The output of a robot servo: it takes torque from a pinion and turns the user's horn and an angle magnet. Heights in mm from the servo's underside.

- Horn: 25-tooth spline, Ø5.9, z = 43 to 47.38, M3 screw.
- Bearings: 5 mm bore, z = 23 to 27; 6 mm bore, z = 37.5 to 41. The part slides down into the first; the second then comes down over it with its housing. End float 0.15.
- O-ring 5.8 × 0.8 at z = 41.7, pushed on over the spline.
- Pinion: module 0.4, 12 teeth, 20°, shift +0.46, z = 30.5 to 35, centres 10.8; this part's share of the backlash is 0.01.
- Magnet carrier: glued socket Ø4.55, 5 deep, flat 1.9 from the axis, floor at z = 12.65.
- Room round the teeth: Ø17.6.
- Wheels on the pinion's axis: Ø15.1 at z = 27.3 to 28.3, and Ø14.4 at z = 35 to 37.2.
- Load: 3.48 N·m with 139 N sideways on the horn.
- 50,000 a year.

Wheel, shaft and spline are one piece, so no joint has to carry 3.48 N·m. Metal injection moulding forms the spline and the tail's flat; turning, hobbing and grinding finish the rest. A blind core down the hub lets the binder out.

Centres of 10.8 at module 0.4 give 42 teeth. Shifted −0.46, they measure Ø17.2 and fit the room. The face is 4.3 wide.

The weakest section in torsion is the spline's root, Ø5.35 round the M3 hole: 3,480 / 27.1 = 128 MPa, modest for MIM-8620 once it is case-hardened.

The journals must slide into the bearings. Ground to h5 on the nominal bores, some would bind: h5 runs from 0 to −0.005 and a normal bearing's bore from 0 to −0.008, so a journal could be 0.008 too large. They are therefore drawn at the smallest bores, Ø4.992 and Ø5.992, and ground to 0/−0.005 from there. The tightest pair just slides, and the loosest has 0.013 of play. A Ø6.1 neck rests on the lower inner ring, and a Ø6.8 collar stops 0.15 short of the upper one. Each clears the wheel beside it by 0.2.

Below z = 43 the spline's grooves run out in a 20° cone, which leads the O-ring onto the journal. The Ø4.5 tail has a groove for the glue to key into.

The part in build123d (millimetres):

```python
"""Output gear. Wheel, spline and shaft in one, built at its own heights."""

import math
from build123d import *

BOSS_Z = 43
TIP_Z = 47.38
DRAFT, LEAD_IN = 0.6, 0.3
BEARING_SLIP = 0.008  # a normal bearing's bore can be this much under nominal; the journals are ground to 0/-0.005 from there and slide in, and only the outer rings are pressed
MESH_4 = (0.4, 12, 42, 0.46, 0.02)
PRESSURE_ANGLE, PINION_THINNING = 20, 0.01  # the wheel takes the rest of the backlash
END_FLOAT = 0.15
SPLINE_TEETH, SPLINE_D, SPLINE_ROOT_D, SPLINE_LAND, SPLINE_CHAMFER = 25, 5.9, 5.35, 0.14, 0.45
HORN_THREAD = 3
HORN_SINK_D = 4
HORN_THREAD_L, HORN_DRILL_D, HORN_DRILL_L = 6, 2.5, 7.5
CORE_D, CORE_Z, CORE_DRAFT = 2.4, 31.5, 0.25  # a blind core lets the binder out of the hub
OUTPUT_Z, OUTPUT_FACE, COLLAR_D, NECK_D, COLLAR_R = 30.4, 4.3, 6.8, 6.1, 0.4
UPPER_BEARING, LOWER_BEARING = (6, 13, 3.5), (5, 13, 4)  # bore, outside, width of the open 618/6 and the 695ZZ
UPPER_BEARING_Z = 37.5
LOWER_BEARING_Z = 23
TAIL_D, TAIL_FLAT, TAIL_GRIP, KEY_GROOVE_W, KEY_GROOVE_D = 4.5, 1.85, 5, 0.8, 4  # the tail carries the magnet; glue keys into its groove
JOURNAL_D, LOWER_JOURNAL_D = UPPER_BEARING[0] - BEARING_SLIP, LOWER_BEARING[0] - BEARING_SLIP
RING_LEAD_ANGLE = 20  # inside the boss the spline's grooves run out in a cone, which leads the shaft ring onto the journal
SPLINE_Z = BOSS_Z - (JOURNAL_D - SPLINE_ROOT_D) / 2 / math.tan(math.radians(RING_LEAD_ANGLE))
NECK_Z, COLLAR_Z = LOWER_BEARING_Z + LOWER_BEARING[2], UPPER_BEARING_Z - END_FLOAT
BOARD_T = 1
BOARD_Z = 4.4
SENSOR_H = 1.75
SENSOR_GAP = 1
MAGNET_T = 2.5
CUP_FLOOR = 2
MAGNET_Z = BOARD_Z + BOARD_T + SENSOR_H + SENSOR_GAP
TAIL_Z, TAIL_TOP = MAGNET_Z + MAGNET_T + CUP_FLOOR, LOWER_BEARING_Z - 2 * LEAD_IN  # from the tail's top a cone leads into the journal
KEY_GROOVE_Z = TAIL_Z + (TAIL_GRIP - KEY_GROOVE_W) / 2


def level(z):
    return Plane.XY.offset(z)


def lean(height, angle=DRAFT):
    return height * math.tan(math.radians(angle))


def polar(radius, angle):
    return radius * math.cos(angle), radius * math.sin(angle)


def turned(points, x=0, y=0):
    """A solid of revolution about an upright axis, from its (radius, z) outline."""
    with BuildPart(mode=Mode.PRIVATE) as body:
        with BuildSketch(Plane.XZ):
            Polygon(*points, align=None)
        revolve(axis=Axis.Z)
    return body.part.moved(Location((x, y, 0)))


def peg(x, y, d, z0, z1, draft=DRAFT):
    """A drafted round that is d across at z0 and narrows toward z1."""
    return turned([(0, z0), (d / 2, z0), (d / 2 - lean(abs(z1 - z0), draft), z1), (0, z1)], x, y)


def at_height(edges, z):
    return [e for e in edges if abs(e.bounding_box().min.Z - z) < 1e-3 and abs(e.bounding_box().max.Z - z) < 1e-3]


def wheel_of(mesh):
    return mesh[0], mesh[2], -mesh[3], round(mesh[4] - PINION_THINNING, 3)


def tip_d(gear):
    module, teeth, shift, _ = gear
    return module * (teeth + 2 + 2 * shift)


def root_d(gear):
    return tip_d(gear) - 4.5 * gear[0]


def half_tooth(gear, radius):
    """Half the angle that an involute tooth spans at that radius; below the base circle the flank is radial."""
    module, teeth, shift, thinning = gear
    alpha = math.radians(PRESSURE_ANGLE)
    there = math.acos(min(module * teeth / 2 * math.cos(alpha) / radius, 1))
    thick = module * (math.pi / 2 + 2 * shift * math.tan(alpha)) - thinning
    return thick / (module * teeth) + (math.tan(alpha) - alpha) - (math.tan(there) - there)


def toothed(gear, more=0.0):
    """The outline of a spur gear with round roots and a tooth on +x; more is stock on the tips."""
    module, teeth, *_ = gear
    top, bottom = tip_d(gear) / 2 + more, root_d(gear) / 2
    start = bottom + 0.35 * module
    flank = [(r, half_tooth(gear, r)) for r in (start + (top - start) * k / 5 for k in range(6))]
    pitch, foot, land = 2 * math.pi / teeth, flank[0][1], flank[-1][1]
    edges = []
    for mid in (k * pitch for k in range(teeth)):
        edges += [Edge.make_spline([Vector(*polar(r, mid + side * a)) for r, a in flank]) for side in (-1, 1)]
        edges.append(Edge.make_three_point_arc(*(polar(top, mid + a) for a in (-land, 0, land))))
        edges.append(Edge.make_three_point_arc(polar(start, mid + foot), polar(bottom, mid + pitch / 2), polar(start, mid + pitch - foot)))
    face = Face(Wire(edges))
    return face if face.normal_at().Z > 0 else -face


def spline_corners():
    """The serration: straight flanks, with a land on each tip and in each root."""
    pitch, tip, root = 2 * math.pi / SPLINE_TEETH, SPLINE_LAND / SPLINE_D, SPLINE_LAND / SPLINE_ROOT_D
    tooth = [(SPLINE_D / 2, -tip), (SPLINE_D / 2, tip), (SPLINE_ROOT_D / 2, pitch / 2 - root), (SPLINE_ROOT_D / 2, pitch / 2 + root)]
    return [polar(r, k * pitch + a) for k in range(SPLINE_TEETH) for r, a in tooth]


def spline():
    r = SPLINE_D / 2
    with BuildPart(mode=Mode.PRIVATE) as serration:
        with BuildSketch(level(SPLINE_Z)):
            Polygon(*spline_corners(), align=None)
        extrude(amount=TIP_Z - SPLINE_Z)
        add(turned([(0, SPLINE_Z), (r + 1, SPLINE_Z), (r + 1, TIP_Z - SPLINE_CHAMFER - 1), (r - SPLINE_CHAMFER, TIP_Z), (0, TIP_Z)]), mode=Mode.INTERSECT)
    return serration.part


def ring_lead(radius):
    """The shaft ring's lead-in as (radius, z): from that radius up the cone to inside the spline's roots, and on to the axis."""
    slope, top = lean(1, RING_LEAD_ANGLE), BOSS_Z + LEAD_IN
    return [(radius, SPLINE_Z - (radius - JOURNAL_D / 2) / slope), (SPLINE_ROOT_D / 2 - LEAD_IN * slope, top), (0, top)]


def tail_flat():
    """What is taken off the tail to clock the magnet's carrier."""
    return Box(TAIL_D, 2 * TAIL_D, TAIL_GRIP + 1, align=(Align.MIN, Align.CENTER, Align.MIN), mode=Mode.PRIVATE).moved(Location((TAIL_FLAT, 0, TAIL_Z - 0.5)))


def shaft_core():
    return peg(0, 0, CORE_D, TIP_Z, CORE_Z, CORE_DRAFT)


tail, lower, neck, collar, journal = TAIL_D / 2, LOWER_JOURNAL_D / 2, NECK_D / 2, COLLAR_D / 2, JOURNAL_D / 2
thread, drill, wheel_top = HORN_THREAD / 2, HORN_DRILL_D / 2, OUTPUT_Z + OUTPUT_FACE
with BuildPart() as gear:
    with BuildSketch(level(OUTPUT_Z)):
        add(toothed(wheel_of(MESH_4)))
    extrude(amount=OUTPUT_FACE)
    add(turned([(0, TAIL_Z), (tail - LEAD_IN, TAIL_Z), (tail, TAIL_Z + LEAD_IN), (tail, TAIL_TOP), (lower, LOWER_BEARING_Z), (lower, NECK_Z), (neck, NECK_Z),
                (neck, OUTPUT_Z), (0, OUTPUT_Z)]))
    add(turned([(0, wheel_top), (collar, wheel_top), (collar, COLLAR_Z), (journal, COLLAR_Z), *ring_lead(journal)]))
    for z, r in ((OUTPUT_Z, neck), (wheel_top, collar)):
        fillet([e for e in at_height(gear.edges(), z) if e.geom_type == GeomType.CIRCLE and abs(e.radius - r) < 1e-3], COLLAR_R)
    add(spline())
    add(tail_flat(), mode=Mode.SUBTRACT)
    add(turned([(KEY_GROOVE_D / 2, KEY_GROOVE_Z), (TAIL_D, KEY_GROOVE_Z), (TAIL_D, KEY_GROOVE_Z + KEY_GROOVE_W), (KEY_GROOVE_D / 2, KEY_GROOVE_Z + KEY_GROOVE_W)]), mode=Mode.SUBTRACT)
    add(turned([(0, TIP_Z), (HORN_SINK_D / 2, TIP_Z), (thread, TIP_Z - HORN_SINK_D / 2 + thread), (thread, TIP_Z - HORN_THREAD_L),
                (drill, TIP_Z - HORN_THREAD_L), (drill, TIP_Z - HORN_DRILL_L), (0, TIP_Z - HORN_DRILL_L - lean(drill, 31))]), mode=Mode.SUBTRACT)
    add(shaft_core(), mode=Mode.SUBTRACT)

result = gear.part
```
